Cover for a mains terminal box on top of a motor; the supply cable enters through it.

Measure x from the box's rear face, y from its centre line. The box's rim is 54.7 mm long and 50.6 mm wide. It has M2.5 threads at x = 4.2 and 50.5, y = ±21.1. A foam gasket, 1.5 mm thick and about 3 mm wide, lies on the rim and passes inside the screws; it must end up 1 mm thick.

On the centre line come a cable gland at x = 16 and a blanking plug at x = 38.5, both M16 × 1.5 with a thread 6 to 7 mm long. The gland is 19 mm across flats and gets tightened with a spanner.

The box is IP55. The lid has to be earthed if it is metal, without a wire of its own, as it comes off whenever a customer connects the motor. 3,000 a year.

The gland decides the thickness. A plate of 3.5 mm would hold barely more than two turns of M16 × 1.5, which a spanner can strip. I keep the lid at 3.5 mm and add a 20 mm boss, 2.5 deep, under each entry, which makes four turns. Such bosses call for a casting: A380, with the entries cored and then tapped.

Under each screw hole stands a 1 mm collar, 4.6 mm across. The collars meet the box's rim and stop the lid when the gasket is down to 1 mm, however hard the screws are driven.

The screws are countersunk, 90° and 5.7 mm wide. The countersinks are kept free of paint, so the screw heads bite on metal and earth the lid through the box; no earth wire has to be undone when it comes off. The outline has the rim's size and 2.5 mm corners, and the upper edge is rounded to 1.2 mm.

The model, in build123d:

```python
"""Lid."""

from build123d import *

GASKET_GAP = 1
ROOT_R = 0.8
CLEAR = {2: 2.4, 2.5: 2.9, 3: 3.4, 4: 4.5}
CSK_D = 5.7  # takes the head of an ISO 10642 M2.5
BOX_TOP_L = 54.7
BOX_TOP_W = 50.6
BOX_R = 2.5
LID_T = 3.5
LID_EDGE_R = 1.2
LID_BOSS = (20, 2.5)
LID_SCREW_IN = 4.2
LID_COLLAR_D = 4.6
LID_HOLES = [(x, sy * (BOX_TOP_W / 2 - LID_SCREW_IN)) for x in (LID_SCREW_IN, BOX_TOP_L - LID_SCREW_IN) for sy in (-1, 1)]
ENTRY_THREAD = 16
GLAND_X = 16
BLANK_X = 38.5


def lid_body():
    """The lid without its holes; z = 0 is its underside."""
    with BuildPart() as lid:
        with BuildSketch():
            RectangleRounded(BOX_TOP_L, BOX_TOP_W, BOX_R, align=(Align.MIN, Align.CENTER))
        extrude(amount=LID_T, taper=3)
        fillet(lid.faces().sort_by(Axis.Z)[-1].edges(), LID_EDGE_R)
        with BuildSketch():
            with Locations((GLAND_X, 0), (BLANK_X, 0)):
                Circle(LID_BOSS[0] / 2)
        extrude(amount=-LID_BOSS[1], taper=3)
        fillet([wire.edge() for wire in lid.faces().filter_by(Plane.XY).sort_by(Axis.Z)[-2].inner_wires()], ROOT_R)
        with BuildSketch():  # collars that limit the gasket's squeeze; the screws' bare countersinks earth the lid
            with Locations(*LID_HOLES):
                Circle(LID_COLLAR_D / 2)
        extrude(amount=-GASKET_GAP, taper=3)
    return lid.part


with BuildPart() as lid:
    add(lid_body())
    with Locations((GLAND_X, 0), (BLANK_X, 0)):
        Hole(ENTRY_THREAD / 2)
    with Locations(*[(x, y, LID_T) for x, y in LID_HOLES]):
        CounterSinkHole(CLEAR[2.5] / 2, CSK_D / 2, counter_sink_angle=90)

result = lid.part
```
